Where an unmanned aircraft's wing is bolted to the fuselage, its spar needs reinforcing from the inside. The spar is a 7075-T6 box tube, 40 wide, 50 high and 4.8 mm thick; measured along it from the aircraft's centre plane, upright bolt bushes of 14 mm pass through at ±100 mm, and the tongues of the outer wings reach in as far as ±592 mm. Bending peaks at 2.9 kN·m at the bushes and has fallen to 2.5 kN·m at 250 mm; stress should stay near 0.6 of yield, and 12 aircraft are built a year.

At the bushes the spar loses 14 mm of its upper and lower walls. Its section modulus drops to 7.2 cm³, and 2.9 kN·m gives 404 MPa, or 0.8 of 7075's yield. The bore is 30.4 x 40.4 mm, so a drawn 30 x 40 x 3 tube of the same alloy slides in with 0.2 mm a side for glue. Together, less both sets of holes, they reach 9.3 cm³ and 313 MPa.

The length is 500 mm. At its ends, 250 mm out, the spar has no holes and carries 2.5 kN·m alone at about 250 MPa. A longer doubler would only add weight.

The tube is sawn to length and drilled 14.1 mm through at ±100 mm. Its outer corners have a 2 mm radius, to clear those inside the spar.

The part in build123d (millimetres):

```python
"""Spar doubler."""

from build123d import *

RAIL_Y = 100
JOINER = (30, 40, 3)
JOINER_RADIUS = 2
DOUBLER_HALF = 250  # a length of the same tube as the outer wings' tongues lines the spar round its bolts
CUT = Mode.SUBTRACT


def box_tube(size, start, end):
    width, height, wall = size
    with BuildPart(mode=Mode.PRIVATE) as tube:
        with BuildSketch(Plane.XZ.offset(-start)):
            Rectangle(width, height)
            Rectangle(width - 2 * wall, height - 2 * wall, mode=CUT)
        extrude(amount=start - end)
        if size is JOINER:
            fillet(tube.edges().filter_by(Axis.Y).filter_by(lambda edge: abs(edge.center().X) > width / 2 - 0.1), JOINER_RADIUS)
    return tube.part


with BuildPart() as doubler:
    add(box_tube(JOINER, -DOUBLER_HALF, DOUBLER_HALF))
    with Locations((0, -RAIL_Y), (0, RAIL_Y)):
        Hole(14.1 / 2)

result = doubler.part
```
